Where a cable's braided sleeve stops short of its plug, something has to hold the cut end and keep it from fraying or sliding back. The sleeve is 3.2 mm across. From its cut end two insulated wires, each 1.25 mm in diameter and 1.3 mm apart between centres, carry on towards the plug and start to spread about 10 mm further on. The finished joint may be at most 6.5 mm across and 40 mm long, and works at 0 to 85 °C where coolant may reach it. It is fitted from the far end of the sleeve, 100,000 times a year.

Two different shapes have to be gripped by one piece, a round sleeve and a pair of wires. Shrink tube does that without a tool of its own: cross-linked polyolefin with a hot-melt lining, cut to length, slid over the sleeve while expanded and then shrunk in place.

It is 22 mm long. The first 10.5 mm closes on the wires as a slot-shaped bore, and the other 11.5 mm covers the sleeve, so the cut end lies near the middle. Both bores finish 0.08 mm under what they hold, and the lining bonds them.

Outside, the tube follows what is beneath it: 5.0 mm over the sleeve, a blended step to 4.2 mm, then a taper to 3.7 mm at the wire end. That is well inside the 6.5 mm limit.

CAD program (OpenSCAD, mm):

```openscad
// Lead tube.

$fn = 96;

SLEEVE_D = 3.2;
CORE_PITCH = 1.3;
CORE_D = 1.25;
BITE = 0.08;  // both bores are this much under what they grip
TUBE_L = 22;
TUBE_STEP = 10.5;
TUBE_D = 5;
TUBE_NECK_D = 4.2;
TUBE_END_D = 3.7;
TUBE_FILLET = 4;

eps = 0.01;

// Arc of radius r that rounds the corner p between its neighbours a and b
function fillet(a, p, b, r, steps = 12) =
    let (
        u = (a - p) / norm(a - p),
        v = (b - p) / norm(b - p),
        half = acos(u * v) / 2,
        c = p + (u + v) / norm(u + v) * r / sin(half),
        from = p + u * r / tan(half) - c,
        to = p + v * r / tan(half) - c,
        a0 = atan2(from.y, from.x),
        a1 = atan2(to.y, to.x)
    )
    [for (i = [0 : steps])
        let (t = a0 + (a1 - a0) * i / steps)
        c + r * [cos(t), sin(t)]];

// Points are [radius, distance along the tube]
module profile() {
    back = [TUBE_D / 2, TUBE_L];
    step = [TUBE_D / 2, TUBE_STEP];
    neck = [TUBE_NECK_D / 2, TUBE_STEP - 2];
    end = [TUBE_END_D / 2, 0];

    polygon(concat(
        [[0, 0], [0, TUBE_L], back],
        fillet(back, step, neck, TUBE_FILLET),
        fillet(step, neck, end, TUBE_FILLET),
        [end]
    ));
}

module tube() {
    rotate([0, 90, 0])
        rotate_extrude()
            profile();
}

module core_slot() {
    hull()
        for (z = [-1, 1] * CORE_PITCH / 2)
            translate([-eps, 0, z])
                rotate([0, 90, 0])
                    cylinder(d = CORE_D - BITE, h = TUBE_L + 2 * eps);
}

module sleeve_bore() {
    translate([TUBE_STEP, 0, 0])
        rotate([0, 90, 0])
            cylinder(d = SLEEVE_D - BITE, h = TUBE_L);
}

difference() {
    tube();
    core_slot();
    sleeve_bore();
}
```
